Fourteen PVC-insulated wires, each 2 mm across, leave a battery pack through its side in one touching row, and a 50 N tug on them must not reach their solder joints. Measured inwards from the pack's side and upwards from its bottom, the row is centred 3.8 mm up, in an opening 30.5 mm long; the upper shell's wall is 1.1 mm thick and starts 5.0 mm up, and a circuit board closes the space at 6.8 mm. The lower shell's floor is 1.1 mm up and slopes upwards at 30° from 6.8 mm in towards the side; it has a shoulder facing inwards at 5.3 mm, whose top is 2.8 mm up, and a rib at 8.6 mm. Yearly need: 30,000.

A clamp would hold fourteen round wires by friction alone. Soft PVC moulded over the row fuses to their insulation instead and grips all fourteen at once.

The block uses both shells as stops. Above the wires, a flange reaches to about 0.1 mm from the upper shell's wall and bears on it over 1.8 × 29.6 mm, or 53 mm². Below, a foot 3.1 mm wide stands 0.1 mm behind the shoulder. The flange alone would see 0.9 MPa, and the foot shares the load.

The top lies against the board and the foot is 0.1 mm off the floor, so the block cannot tip out. It extends 0.8 mm past the outer wires, where the PVC joins the upper and lower halves. The wires lie in the parting of a plain two-part mould.

CAD program (CadQuery, mm):

```python
"""Strain relief. Moulded round the wires and fused to their PVC. A pull goes through its flange into the upper shell's wall and through its foot into the lower shell.
x = 0 is the pack's middle, and the side where the wires leave is at x = -20; z = 0 is the pack's bottom."""

from math import atan, tan
import cadquery as cq

WIDTH = 40
SEAM = 4.5
WALL = 1.1
PLAY = 0.1
SIDE = WIDTH / 2
IN_SIDE = SIDE - WALL
LID_FLAT, LID_RIM = 27, 0.8
BEVEL = atan((SEAM - LID_RIM) / (SIDE - LID_FLAT / 2))
CREASE_X = LID_FLAT / 2 - WALL * tan(BEVEL / 2)  # where the bevel begins inside
BOARD_Z = 6.8
BOARD_PLAY = 0.15
WIRE_D, WIRE_Y, WIRE_Z = 2, -53.5, 3.8
RELIEF_X, RELIEF_END, RELIEF_WEB = (-14.6, -11.5), 0.8, 0.8
WAYS = 7


def wire_row(x0, x1):
    """The harness where it runs straight through the strain relief; the wires touch, and the melt stops short of that line."""
    profile = (
        cq.Sketch()
        .push([((WIRES_Y[0] + WIRES_Y[-1]) / 2, WIRE_Z)])
        .rect(WIRES_Y[0] - WIRES_Y[-1], RELIEF_WEB)
        .reset()
        .push([(y, WIRE_Z) for y in WIRES_Y])
        .circle(WIRE_D / 2)
        .reset()
        .clean()
    )
    return cq.Workplane("YZ", origin=(x0, 0, 0)).placeSketch(profile).extrude(x1 - x0)


WIRES_Y = [WIRE_Y - k * WIRE_D for k in range(2 * WAYS)]

(outer, inner), flange, foot = RELIEF_X, BOARD_PLAY - IN_SIDE, WALL + PLAY
relief = (
    cq.Workplane("XZ", origin=(0, WIRES_Y[0] + WIRE_D / 2 + RELIEF_END, 0))
    .polyline([
        (inner, foot),
        (inner, BOARD_Z),
        (flange, BOARD_Z),
        (flange, WIRE_Z),
        (outer, WIRE_Z),
        (outer, foot + (-outer - CREASE_X) * tan(BEVEL)),
        (-CREASE_X, foot),
    ])
    .close()
    .extrude(2 * WAYS * WIRE_D + 2 * RELIEF_END)
    .cut(wire_row(-SIDE, 0))
)

result = relief
```
